Two small cameras look out through a slit in a robot's front cover. They need a mount under a steel deck that holds them at the right angle.

- Datum: the deck's underside, midway between two 4.5 mm holes 60 mm apart, left and right. Screws come down through them from above.
- The lenses' front faces lie 38 mm ahead of the datum and 47 mm below it.
- Both cameras look forward and 6° down.
- Each camera is 26 mm from lens face to back. The back has two M3 threads 16 mm apart, level with the lens axis.
- Seen from in front of the robot, the depth camera is 44 mm wide, centred 17 mm to the left; the colour camera is 30 mm wide, centred 23 mm to the right.
- Together they weigh 50 g. The robot shakes as it crosses joints in the floor.
- Dry, inside the covers. 2,000 a year.

With only 50 g to carry, stiffness and a true angle matter more than strength. A single bend in 2 mm steel gives both: laser cut S355, 84 mm wide, zinc plated.

The foot lies flat under the deck. From it a web runs down about 54 mm, leaning by 6°, so the cameras' backs sit flat on its front face and point down correctly without wedges. The bend angle alone sets the view.

The web ends 10 mm below the lens axis. Four 3.4 mm holes in one row take the M3 screws from behind.

The foot is tapped M4 at ±30 mm, so its screws go in from above the deck and nobody has to hold a nut beneath it. Two millimetres give nearly three threads, ample for this load.

The model, in CadQuery:

```python
"""Camera bracket. The brief's datum lies at (0, -160, 497.5); forward is -y, up is +z, and +x is to the right as seen from in front."""

import math
import cadquery as cq

RIGHT = (1, 0, 0)
SIDES = (-1, 1)
CLEAR = {3: 3.4, 4: 4.5, 5: 5.5, 6: 6.6, 8: 9}  # clearance holes by thread
TANK_DECK_Z0 = 497.5
CAMERA_AT, CAMERA_TILT, CAMERA_BACK, CAMERA_FEET = (0, -198, 450.5), 6, 26, [(s * 30, -160) for s in SIDES]  # middle of the lenses' front faces, tilt in degrees, lens face to camera back, screws in the deck
CAMERA_X = (-17, 23)
SHEET = 2  # thickness and inside bend radius

tilt = math.radians(CAMERA_TILT)
CAMERA_WAY = (0, -math.cos(tilt), -math.sin(tilt))
CAMERA = cq.Plane(origin=CAMERA_AT, xDir=RIGHT, normal=CAMERA_WAY)
CAMERA_SCREWS = [(x + u, 0) for x in CAMERA_X for u in (-8, 8)]

# the section's corners as (y, z)
low = CAMERA.toWorldCoords((0, -10, -CAMERA_BACK))
back_y = CAMERA_FEET[0][1] + 9
outer = (low.y - (TANK_DECK_Z0 - low.z) * math.tan(tilt), TANK_DECK_Z0)
inner = (outer[0] + SHEET * math.tan(math.pi / 4 + tilt / 2), TANK_DECK_Z0 - SHEET)

bracket = (
    cq.Workplane("YZ")
    .polyline([
        (back_y, TANK_DECK_Z0),
        outer,
        (low.y, low.z),
        (low.y + SHEET * math.cos(tilt), low.z + SHEET * math.sin(tilt)),
        inner,
        (back_y, TANK_DECK_Z0 - SHEET),
    ])
    .close()
    .extrude(42, both=True)
)

# the bend
bracket = bracket.edges("|X").edges(cq.selectors.NearestToPointSelector((0, *outer))).fillet(2 * SHEET)
bracket = bracket.edges("|X").edges(cq.selectors.NearestToPointSelector((0, *inner))).fillet(SHEET)

camera_holes = (
    cq.Workplane(CAMERA)
    .workplane(offset=-CAMERA_BACK)
    .pushPoints(CAMERA_SCREWS)
    .circle(CLEAR[3] / 2)
    .extrude(-SHEET)
)
deck_holes = (
    cq.Workplane("XY", origin=(0, 0, TANK_DECK_Z0))
    .pushPoints(CAMERA_FEET)
    .circle(4 / 2)
    .extrude(-SHEET)
)

result = bracket.cut(camera_holes).cut(deck_holes)
```
